- Carries the front bearings of a clock train, and the dial. Datum: the centre arbor; x right, y up, seen from behind, in mm.
- Pivots of 0.61 at (-8.63, -6.50), (-1.17, -13.46), (8.81, -15.58) and (11.81, -9.14).
- The last is the lever's. It must be movable by about 0.1 after assembly, along the line to the pivot before it, and stay put.
- Journals of 1.96 at (0, 0) and (0, 12); the second takes 26 N when winding is forced.
- Pressed in: a 2.52 shank at (15.56, -1.09); 1.5 dowels at (±4.6, 2) and (-8, 0); 1.52 dial feet at radius 23, at 10°, 130° and 250°.
- Four pillars with 2.46 necks at radius 21.5, from 55° in steps of 90°. One is pulled sideways with 37 N.
- Fits inside a 50 mm bore.
- Oiled, dry room; 20,000 needed yearly.

Steel pivots run well in brass, so the plate is its own bearing: C260, 1.2 mm thick, 49.6 mm across. The forced winding load of 26 N on 1.96 x 1.2 mm is 11 MPa, which is low for an oiled journal that turns a few times a day.

The disc, its five round windows and the larger openings are blanked and pierced. The holes for pivots, journals and pressed parts are reamed in a jig, because the gears mesh on them. Pivots get 0.65 mm holes, 0.04 mm free. Dowel holes are 1.48 mm, 0.02 mm tight.

For the lever's pivot I cut a U-shaped slot, 1.2 mm wide, that leaves a tongue 1.6 mm wide, with the hole near its free end and about 4 mm from its root. It lies square to the line toward the neighbouring pivot, so bending it sideways moves the hole along that line, and ductile brass stays where it is put.

The model, in OpenSCAD:

```openscad
// Front plate.

$fn = 96;

function polar(r, angle, about = [0, 0]) = about + r * [cos(angle), sin(angle)];
function bearing(a, b) = atan2(b[1] - a[1], b[0] - a[0]);

PLATE_D = 49.6;
PLATE_T = 1.2;
TIGHT = 0.02;
PIVOT = 0.65;
SEAT = 1.5;
PILLAR_RIVET = 2.5;
PILLARS = [for (k = [0:3]) polar(21.5, 55 + 90 * k)];
GREAT_PAIR = [0.4, 52, 8];
CENTRE_PAIR = [0.3, 64, 8];
TRAIN_PAIR = [0.3, 60, 8];
CANNON_PAIR = [0.4, 30, 10];

function span(pair) = pair[0] * (pair[1] + pair[2]) / 2;

CENTRE = [0, 0];
KEY = polar(span(GREAT_PAIR), 90);
BALANCE_ANGLE = -4;
BALANCE = polar(15.6, BALANCE_ANGLE);
THIRD = polar(span(CENTRE_PAIR), 217);
FOURTH = polar(span(TRAIN_PAIR), -43, THIRD);
ESCAPE = polar(span(TRAIN_PAIR), -12, FOURTH);
MINUTE = polar(span(CANNON_PAIR), 180);
DOWELS = [[-4.6, 2], [4.6, 2]];
WINDOWS = [[-17, 0.5, 7], [-6.5, 16.5, 7], [8.5, 11, 7], [-6.5, -14.5, 5], [3.8, -12.4, 4]]; // x, y, diameter
FRONT_JOURNAL = 2;
LEVER_SPAN = 7.1;
LINE = bearing(ESCAPE, BALANCE);
LEVER = polar(LEVER_SPAN, LINE, ESCAPE);
// the tongue in each plate that is bent to set the pallets' depth
DEPTHING_W = 1.6;
DEPTHING_SLOT = 1.2;
DEPTHING_LENGTH = 4;
CUP_SHANK = 2.5;
DIAL_FEET = [for (k = [0:2]) polar(23, 10 + 120 * k)];
TRAIN_HOLES = [for (at = [THIRD, FOURTH, ESCAPE, LEVER]) [at, PIVOT]];
FRONT_BEARINGS = concat(
    TRAIN_HOLES,
    [[CENTRE, FRONT_JOURNAL], [KEY, FRONT_JOURNAL], [BALANCE, CUP_SHANK]]
);
FRONT_HOLES = concat(
    FRONT_BEARINGS,
    [for (at = DIAL_FEET) [at, SEAT]],
    [for (at = concat(DOWELS, [MINUTE])) [at, SEAT - TIGHT]]
);
FRONT_RIVETS = [for (at = PILLARS) [at, PILLAR_RIVET]];
holes = concat(FRONT_HOLES, FRONT_RIVETS);
eps = 0.01;

// U-shaped slot around the depthing tongue
module slot() {
    side = (DEPTHING_W + DEPTHING_SLOT) / 2;
    inner = side - DEPTHING_SLOT / 2;
    outer = side + DEPTHING_SLOT / 2;

    difference() {
        union() {
            circle(r = outer);
            translate([0, -outer]) square([DEPTHING_LENGTH, 2 * outer]);
        }
        circle(r = inner);
        translate([0, -inner]) square([DEPTHING_LENGTH + eps, 2 * inner]);
    }
    for (y = [-side, side])
        translate([DEPTHING_LENGTH, y]) circle(d = DEPTHING_SLOT);
}

linear_extrude(PLATE_T)
    difference() {
        circle(d = PLATE_D, $fn = 384);
        for (h = holes)
            translate(h[0]) circle(d = h[1]);
        for (w = WINDOWS)
            translate([w[0], w[1]]) circle(d = w[2]);
        translate(LEVER) rotate(LINE + 90) slot();
    }
```
